Our cleaning robot carries its water behind the drive axle and would tip back when full. We want at least 190 g over the front caster, centred 120 mm or more ahead of the axle, as a stack of three identical pieces. You design one of them: 900,000 a year.

Datum: floor under the axle's middle, x forward.
- The stack rests at z 38.5; the lidar's base is above it at z 48.
- Free room: x 98 to 158, y ±31.
- The caster's boss, 9 mm across, comes up at (125, 0).
- The lidar's two posts, 6.4 mm across, pass right through at (128, ±20.5).
- Two 2.9 mm screws hold the stack at (146, ±23).

It must not rattle or rust in damp air.

Each piece needs some 63 g in about 3 mm of height, so aluminium is too light. I use plain cold-rolled steel sheet, 3 mm thick, 57 x 56 mm with 4 mm corners, zinc-plated after blanking. After the holes that is 9.0 cm³ x 7.85 = 71 g, or 212 g for three, centred 127.4 mm ahead of the axle. With its zinc the stack is 9.05 mm high and leaves 0.45 mm below the lidar.

A single 9 mm block would need its 3.6 mm screw holes drilled. In 3 mm sheet a press pierces every hole and then blanks the outline.

Sheet bought galvanised would save the plating, but the press would leave its edges bare, and at 3 mm they are too thick for the zinc on the faces to protect: in damp air they would rust, which the brief forbids. So the zinc goes on after blanking, over faces, edges and holes alike, 8 µm thick and passivated. On the six faces of three plates that adds 0.05 mm to the stack.

The two lidar posts locate the plate in holes of 6.8 mm. The caster's boss has a 10 mm hole, so it touches nothing. The screws clamp the stack against rattling.

CAD program (CadQuery, mm):

```python
"""Balance weight. One plate of the stack over the caster, located by the lidar's posts. It balances the water in the tail.
x and y are from the brief's datum; z = 0 is the plate's underside, which for the lowest plate lies 38.5 above the floor."""

import cadquery as cq

BOSS = 6.4
CASTER_X = 125
LIDAR_SCREWS = [(CASTER_X + 3, 20.5), (CASTER_X + 3, -20.5)]
WEIGHT = (99, 156, -28, 28, 4)
WEIGHT_T = 3  # plain steel sheet, before 0.008 of zinc is plated all over
WEIGHT_SCREWS = [(146, 23), (146, -23)]

WEIGHT_HOLES = [(10, [(CASTER_X, 0)]), (BOSS + 0.4, LIDAR_SCREWS), (3.6, WEIGHT_SCREWS)]

x0, x1, y0, y1, r = WEIGHT
plate = (
    cq.Workplane("XY")
    .moveTo((x0 + x1) / 2, (y0 + y1) / 2)
    .rect(x1 - x0, y1 - y0)
    .extrude(WEIGHT_T)
    .edges("|Z")
    .fillet(r)
)
for d, centres in WEIGHT_HOLES:
    plate = plate.cut(cq.Workplane("XY").pushPoints(centres).circle(d / 2).extrude(WEIGHT_T))

result = plate
```
